- Shaft that raises and lowers a microscope's condenser: a knob on its left end turns it, and it drives a rack.
- Datum: the middle of the rack, which is 8 mm wide, module 0.4, 20°. Its pitch line is 4.8 mm from the shaft's axis.
- It lies in a cast aluminium bracket and can only enter from the right. Right wall: an 11 mm bore, with a thrust face 15 mm across at 27 mm. Left wall: an 8 mm bore, with its outer face at 27.7 mm.
- On the left follow a wave washer of 25 N, a collar with an 8 mm bore from 28.3 to 40.3 mm, held by a set screw, and the knob's brass hub, bore 7.91 mm, from 40.3 to 54.3 mm. The knob is open inside up to 70 mm.
- Load: 10 N at the knob's 13.2 mm radius, against a stop. Travel 19 mm.
- Ends exposed to 70% ethanol; 5 to 40 °C. 2,000 a year.

A pitch radius of 4.8 mm at module 0.4 means 24 teeth, and 19 mm of travel takes 0.63 turn.

The shaft is one piece of stainless 303, turned and hobbed. The steel machines well and needs no coating against ethanol.

Since it enters from the right, it gets thinner toward the left: a 14 mm head, a 10.95 mm journal, teeth 10.4 mm across, then 7.95 mm to the end. The teeth so pass through the 11 mm bore. The wave washer pulls the head onto its thrust face, which takes out end play and adds drag.

Between journal and teeth the shaft is 8.4 mm for 14 mm. That is below the 8.6 mm root, and gives the hob room to run out before it reaches the journal.

The teeth are 10 mm long and cover the rack by 1 mm each side. At the stop they carry 10 x 13.2 / 4.8 = 27.5 N, or 27.5 / (8 x 0.4 x 0.3) = 29 MPa.

The 7.95 mm end presses into the knob's hub by 0.04 mm.

The model, in CadQuery:

```python
"""Lift pinion."""

from math import acos, cos, degrees, pi, radians, sin, tan
import cadquery as cq

MODULE, DRIVE_TEETH, BACKLASH = 0.4, 24, 0.04
DRIVE_D = MODULE * (DRIVE_TEETH + 2)
START, END = -5, 5  # the toothed length


def polar(r, angle):
    return (r * cos(radians(angle)), r * sin(radians(angle)))


def involute(a):
    return tan(a) - a


# The turned blank: each (diameter, z where it ends)
z = -30
blank = cq.Workplane("XY")
for d, end in [(14, -27), (10.95, -19), (8.4, START), (DRIVE_D, END), (7.95, 58)]:
    blank = blank.union(cq.Workplane("XY", origin=(0, 0, z)).circle(d / 2).extrude(end - z))
    z = end

# The gap between two involute teeth
pressure, pitch_r = radians(20), MODULE * DRIVE_TEETH / 2
base, root, tip = pitch_r * cos(pressure), pitch_r - 1.25 * MODULE, DRIVE_D / 2 + 0.03
tooth = (MODULE * pi / 2 - BACKLASH) / (2 * pitch_r) + involute(pressure)
flank = [
    polar(r, degrees(pi / DRIVE_TEETH - tooth + involute(acos(min(base / r, 1)))))
    for r in (root, (root + tip) / 2, tip)
]
mirrored = [(x, -y) for x, y in flank]
gap = (
    cq.Workplane("XY", origin=(0, 0, START))
    .moveTo(*mirrored[0])
    .threePointArc(mirrored[1], mirrored[2])
    .lineTo(tip + 0.3, 0)
    .lineTo(*flank[2])
    .threePointArc(flank[1], flank[0])
    .close()
    .extrude(END - START)
)

# A tooth points along +x
gaps = (
    cq.Workplane("XY")
    .polarArray(0, 180 / DRIVE_TEETH, 360, DRIVE_TEETH)
    .eachpoint(lambda loc: gap.val().moved(loc))
)

result = blank.cut(gaps)
```
